A sack palletizer's welded portal stands on four posts of 150 mm square tube, and this part ties one post to a concrete floor with M16 anchors. Measured from the post's centre, the base of a lifting table begins 85 mm toward the inside of the machine, while the other three sides are free. When the bridge on top runs into its end stop, the foot takes 4.5 kN and 6 kN m along the portal, at right angles to that inward direction; the hall is dry and dusty, and 160 are needed a year.

The foot has to hold 6 kN m without reaching the table. I use a laser-cut S235 plate, 300 x 250 x 12 mm, with the 300 mm along the portal, where the moment acts.

The post stands 50 mm off the plate's middle, flush with the inner edge. That edge is then 75 mm from the post's centre and leaves 10 mm to the table's base.

Four 18 mm holes take the M16 anchors at 230 x 180 mm. They lie 40 mm outside the post's sides, so a washer and a socket fit beside the weld. The plate gives a little, so the floor presses mainly under the post's far side, and two anchors hold the moment over 190 mm: 6,000 / 0.19 = 31.6 kN, or 15.8 kN each. On a 40 mm arm this bends the 250 mm wide plate to 211 MPa at the post, under the steel's 235. The 8 mm corner radii keep shins and paint whole.

CAD program (FreeCAD, mm):

```python
"""Foot plate."""

import FreeCAD as App
import Part
from FreeCAD import Vector


def grid(dx, dy):
    return [(i * dx / 2, j * dy / 2) for i in (-1, 1) for j in (-1, 1)]


FOOT = (300, 250)
FOOT_T = 12
ANCHORS = (230, 180)


def plate(w, h, t, r=3, cut=()):
    """A rectangular plate about the origin. cut: (diameter, centres) of its holes."""
    p = Part.makeBox(w, h, t, Vector(-w / 2, -h / 2, 0))
    corners = [e for e in p.Edges if abs(e.CenterOfMass.z - t / 2) < 1e-6]
    p = p.makeFillet(r, corners)
    holes = [Part.makeCylinder(d / 2, t, Vector(x, y, 0)) for d, centres in cut for x, y in centres]
    return p.cut(holes) if holes else p


result = plate(*FOOT, FOOT_T, 8, [(18, grid(*ANCHORS))])
Part.show(result)
```
